A silver shell is wanted for the right side of a robot's waist. Heights are from the floor; x is negative to the right, and the front is −y.

The white chest and back shells cover the middle, front and rear, out to x −47 at the bottom and further higher up. Your shell tucks under them, its outer face 4 mm inside the body's surface. That surface is 133 to the side at 580 high, 115 at 760 and 137 at 1,000. The hip shells end at 575; the chest's lower edge at the side is at 989.

Frame tabs with M3 threads stand at 794 high: at the side (y −18), and at x −43 in front and behind. Hook-and-loop pads, 12 wide, sit at x −40 under the front shell. A loudspeaker behind the front shell, centred at 958 high, must not be muffled. 100 a year, cheap tooling.

The waist is narrower than both its ends, so a closed tube could never leave a forming tool. One side alone can: it is a C in section and comes off sideways. I vacuum-form it in ABS with a 3 mm wall, which needs only a simple tool.

The edges run straight at x −32, front and back. That puts at least 15 mm under the white shells, and gives the 12 mm pads and the screws at x −43 something to sit on. The bottom edge leaves 0.3 mm to the hip shells. The top ends at 1,003, 14 mm up behind the chest's edge, so no gap shows.

Three countersunk M3 holes meet the tabs; the heads lie flush, because the white shells pass only 1 mm above. At 958 high and x −50 I cut a 50 mm hole, since the shell would otherwise cover part of the loudspeaker's sound. It runs 7 mm out past the front edge, so it is a notch there, open over some 35 mm of the edge's height.

The part in CadQuery (millimetres):

```python
"""Right flank."""

import math
import cadquery as cq

BODY = ((164, 253, -257, 195, -58, 2.65, 2.1), (186, 251, -254, 192, -57, 2.65, 2.1), (240, 241, -243, 182, -52, 2.65, 2.1),
        (300, 225, -224, 169, -44, 2.65, 2.1), (370, 199, -202, 152, -36, 2.7, 2.1), (450, 166, -179, 131, -36, 2.7, 2.1),
        (510, 148, -162, 113, -36, 2.75, 2.1), (580, 133, -146, 97, -36, 2.8, 2.1), (660, 120, -138, 86, -35, 2.8, 2.1),
        (760, 115, -137, 82, -32, 2.85, 2.1), (860, 121, -138, 86, -20, 3, 2.1), (960, 132, -146, 97, -3, 3.1, 2.2),
        (1000, 137, -150, 102, 0, 3.1, 2.2), (1050, 144, -156, 108, 0, 3.1, 2.2), (1140, 156, -161, 119, 0, 2.9, 2.3),
        (1195, 158, -147, 117, 0, 2.7, 2.3), (1230, 153, -118, 108, 0, 2.5, 2.3), (1252, 141, -88, 97, 0, 2.3, 2.3),
        (1267, 118, -66, 85, 0, 2.1, 2.2), (1279, 84, -48, 71, 0, 2, 2.1), (1290, 57, -32, 56, 0, 2, 2), (1304, 32, -16, 36, 0, 2, 2))
FORMED_WALL = 3.0
SEAM = 0.3
LAP_GAP = 1  # takes up the scatter of the formed walls
SILVER = FORMED_WALL + LAP_GAP  # the silver shells lie this far under the white ones
BELT = 575
FLANK_TOP = 1003
FLANK_EDGE = 32
CLEAR = {3: 3.4}  # clearance holes
SINK = 6.9
SHELL_SINK = 0.16


def rod(at, way, d, start, end):
    """A cylinder along way, from start to end as measured from at."""
    return cq.Workplane(cq.Plane(at, normal=way)).workplane(offset=start).circle(d / 2).extrude(end - start)


def countersink(at, way, depth, deeper=0.0):
    """An M3 countersunk hole whose mouth is at, looking along way."""
    cone = deeper + (SINK - CLEAR[3]) / 2
    hole = turned((0, -depth), (CLEAR[3], -depth), (CLEAR[3], -cone), (SINK, -deeper), (SINK, 0.6), (0, 0.6))
    return cq.Workplane(obj=hole.val().moved(cq.Location(cq.Plane(at, normal=way))))


def turned(*points):
    """The solid of revolution about z of a profile of (diameter, z)."""
    return cq.Workplane("XZ").polyline([(d / 2, z) for d, z in points]).close().revolve(360, (0, 0), (0, 1))


def fine_rows(rows, count=600):
    """Rows at even steps, on curves that pass through the given ones and never overshoot them."""
    steps = [math.hypot(b[0] - a[0], max(abs(v - u) for u, v in zip(a[1:4], b[1:4]))) for a, b in zip(rows, rows[1:])]
    rates = [[(v - u) / h for u, v in zip(a, b)] for a, b, h in zip(rows, rows[1:], steps)]
    slopes = [rates[0], *([2 * p * q / (p + q) if p * q > 0 else 0 for p, q in zip(a, b)] for a, b in zip(rates, rates[1:])), rates[-1]]
    out = []
    for i in range(count):
        s, k = i * sum(steps) / (count - 1), 0
        while k < len(steps) - 1 and s > steps[k]:
            s, k = s - steps[k], k + 1
        t, h = s / steps[k], steps[k]
        out.append(tuple((1 + 2 * t) * (1 - t) ** 2 * a + t * (1 - t) ** 2 * h * p + t * t * (3 - 2 * t) * b + t * t * (t - 1) * h * q
                         for a, b, p, q in zip(rows[k], rows[k + 1], slopes[k], slopes[k + 1])))
    return out


FINE = fine_rows(BODY)


def row_at(z):
    last = len(FINE) - 1
    k = next(k for k in range(1, last + 1) if FINE[k][0] >= z or k == last)
    a, b = FINE[k - 1], FINE[k]
    return tuple(u + (v - u) * (z - a[0]) / (b[0] - a[0]) for u, v in zip(a, b))


def rim_point(row, turn):
    """The point of a section in the direction turn (radians; 0 is the back, a quarter turn the right side)."""
    z, half, front, back, widest, n_front, n_back = row
    across, along = -math.sin(turn), math.cos(turn)
    n, reach = (n_back, back - widest) if along > 0 else (n_front, widest - front)
    size = (abs(across) ** n + abs(along) ** n) ** (-1 / n)
    return cq.Vector(half * across * size, widest + reach * along * size, z)


def skin_point(z, turn, depth=0.0):
    """The point at height z that lies depth under the skin, and the outward normal there."""
    at = z
    for _ in range(6 if depth else 1):
        row = row_at(at)
        point = rim_point(row, turn)
        along = rim_point(row, turn + 0.01) - rim_point(row, turn - 0.01)
        normal = along.cross(rim_point(row_at(at + 0.5), turn) - rim_point(row_at(at - 0.5), turn)).normalized()
        at = z + depth * normal.z
    point = point - normal * depth
    return cq.Vector(point.x, point.y, z), normal


def spot(z, depth=0.0, x=None, y=None, back=False):
    """Point and normal of the skin at height z and a given x (in front, or behind) or y (on the left side)."""
    low, high = (math.pi, math.tau) if x is None else (math.pi / 2, -math.pi / 2) if back else (math.pi / 2, 1.5 * math.pi)
    for _ in range(20):
        point, normal = skin_point(z, (low + high) / 2, depth)
        low, high = ((low + high) / 2, high) if (point.y < y if x is None else point.x < x) else (low, (low + high) / 2)
    return point, normal


def heights(depth, z0, z1, count):
    """Heights of the sections of a loft, closer where the skin lies flatter; a closed end moves in by depth."""
    fine = [r for r in FINE if z0 - 1e-6 <= r[0] <= z1 + 1e-6]
    picks = [round(k * (len(fine) - 1) / (count - 1)) for k in range(count)]
    pairs = [(fine[max(k - 4, 0)], fine[min(k + 4, len(fine) - 1)]) for k in picks]
    leans = [math.atan2(((a[1] - b[1]) * 2 + (a[3] - a[2]) - (b[3] - b[2])) / 4, b[0] - a[0]) for a, b in pairs]
    return [fine[k][0] - depth * math.sin(lean) for k, lean in zip(picks, leans)]


def section(z, depth=0.0, count=32):
    """A closed curve round the skin, or depth under it."""
    points = [skin_point(z, (k + 0.5) * math.tau / count, depth)[0] for k in range(count)]
    return cq.Wire.assembleEdges([cq.Edge.makeSpline(points, periodic=True, parameters=list(range(count + 1)))])


def skin(depth, z0, z1, count):
    """The solid inside the surface that lies depth under the skin."""
    return cq.Workplane(obj=cq.Solid.makeLoft([section(z, depth) for z in heights(depth, z0, z1, count)]))


MIDDLE = dict(z0=355, z1=1030, count=22)


def silver_shell(region):
    return skin(SILVER, **MIDDLE).intersect(region).cut(skin(SILVER + FORMED_WALL, **MIDDLE))


def make_left_flank():
    region = (
        cq.Workplane("XY")
        .box(250 - FLANK_EDGE, 500, FLANK_TOP - BELT - SEAM, centered=False)
        .translate((FLANK_EDGE, -250, BELT + SEAM))
    )
    flank = silver_shell(region)
    # where the shell is screwed to the tabs of the frame
    for at, way in (spot(794, SILVER, y=-18), spot(794, SILVER, x=43), spot(794, SILVER, x=43, back=True)):
        flank = flank.cut(countersink(at, way, 6, SHELL_SINK))
    # the large hole frees the chest grille
    d = 50
    return flank.cut(rod(*spot(958, SILVER, x=50), d, -6 - d / 4, 2 + d / 8))


result = make_left_flank().mirror("YZ")
```
